A track's upper wheel turns on two 6204 bearings, 20 x 47 x 14 mm, on a standing axle of 19.98 mm. Something must keep their inner rings apart while one M12 bolt clamps the whole stack.

The wheel's own seats hold the outer rings 29.7 mm apart at the least, and the inner rings must sit 0.3 mm further apart than that, so that the bearings aren't squeezed sideways. The inner rings' faces are 28.6 mm across on the outside; the seals begin there and mustn't be touched. The bore edges of the rings are rounded by 0.6 mm.

All of the bolt's 40 kN goes through this piece. Some damp gets in. Ten a year.

The length follows at once: 29.7 + 0.3 = 30 mm. What is left to choose is the wall and the metal.

The bore is 20.5 mm, so it slips over the axle without fitting it. The outside is 26 mm, which keeps 1.3 mm away from the seals all round. Chamfers of 0.3 mm inside and 0.5 mm outside leave 138 mm² in contact with the rings' rounded faces, and 40 kN on that is 290 MPa. Aluminium 6061 yields at about 276, so the sleeve is steel.

Bright free-cutting bar in 11SMnPb30 has the strength and turns quickly: drill, face both ends to length, chamfer. The end faces must be parallel, or they tilt the bearings. Zinc plating keeps off the damp.

CAD program (OpenSCAD, mm):

```openscad
// Top sleeve.

$fn = 96;

LEAD_IN = 0.5;
BORE_BREAK = 0.3;
WHEEL_W = 90;
TOP_DISH = [140, 16];
WHEEL_BEARING = [20, 47, 14];
TOP_SPAN = WHEEL_W - 2 * TOP_DISH[1];
SLEEVE = [26, 20.5];

module sleeve(outside, bore, length) {
    rotate_extrude()
        polygon([
            [bore / 2 + BORE_BREAK, 0],
            [outside / 2 - LEAD_IN, 0],
            [outside / 2, LEAD_IN],
            [outside / 2, length - LEAD_IN],
            [outside / 2 - LEAD_IN, length],
            [bore / 2 + BORE_BREAK, length],
            [bore / 2, length - BORE_BREAK],
            [bore / 2, BORE_BREAK]
        ]);
}

sleeve(SLEEVE[0], SLEEVE[1], TOP_SPAN - 2 * WHEEL_BEARING[2]);
```
